A name badge closes the middle of a steering wheel's hub cover. It lies in a dish whose flat floor is a teardrop: a round end of 31.6 mm radius about the wheel's axis, drawn out to a tip 53 mm from that axis. The dish's walls lean outward, and the cover's crown is 7 mm above the floor; the badge should stay below it.

There is no load but a thumb or a cleaning cloth. Cab temperatures run from -20 to 75 °C. The printed name needs a flat field that sleeves don't rub. The cover is ABS and may show no screws. Plan for 20,000 a year.

With no load to carry, the badge only has to fit its dish, stay flat and protect the print. ABS matches the cover, so both grow alike with heat and the adhesive under the badge isn't sheared.

The outline follows the dish with 0.6 mm to spare round the end and 1 mm at the tip: 31 mm radius, tip at 52 mm. That takes up moulding spread and lets the badge drop in without forcing.

It is 2.4 mm thick, stiff enough to press down evenly and well under the crown. The edge leans in slightly toward the top, so it leaves the mould freely.

The print's field is sunk 0.5 mm inside a raised border about 3 mm wide. The border takes the rubbing. The back is plain, to give the adhesive its full area. An edge gate at the round end keeps its mark off the face.

CAD program (CadQuery, mm):

```python
"""Badge."""

import math
import cadquery as cq

BADGE_R = 31
BADGE_TIP = 52
BADGE_T = 2.4


def polar(radius, degrees):
    return radius * math.cos(math.radians(degrees)), radius * math.sin(math.radians(degrees))


def teardrop(workplane, radius, tip):
    x, y = polar(radius, -math.degrees(math.asin(radius / tip)))
    return workplane.moveTo(0, -tip).lineTo(x, y).threePointArc((0, radius), (-x, y)).close()


badge = teardrop(cq.Workplane("XY"), BADGE_R, BADGE_TIP)
badge = teardrop(badge.workplane(offset=BADGE_T), BADGE_R - 0.3, BADGE_TIP - 0.5).loft(ruled=True)

# the field inside the raised border
field = teardrop(cq.Workplane("XY", origin=(0, 0, BADGE_T)), BADGE_R - 3, BADGE_TIP - 5).extrude(-0.5)
badge = badge.cut(field)

# The sharp edges where two faces meet in a hollow: around the floor, and up the tip.
floor_z = BADGE_T - 0.5
tip_y = -(BADGE_TIP - 5)
floor_edges = cq.selectors.BoxSelector(
    (-BADGE_R, -BADGE_TIP, floor_z - 0.1), (BADGE_R, BADGE_R, floor_z + 0.1)
)
tip_edge = cq.selectors.BoxSelector(
    (-1, tip_y - 1, floor_z + 0.15), (1, tip_y + 1, BADGE_T - 0.15)
)
badge = badge.edges(floor_edges + tip_edge).fillet(0.3)

result = badge
```
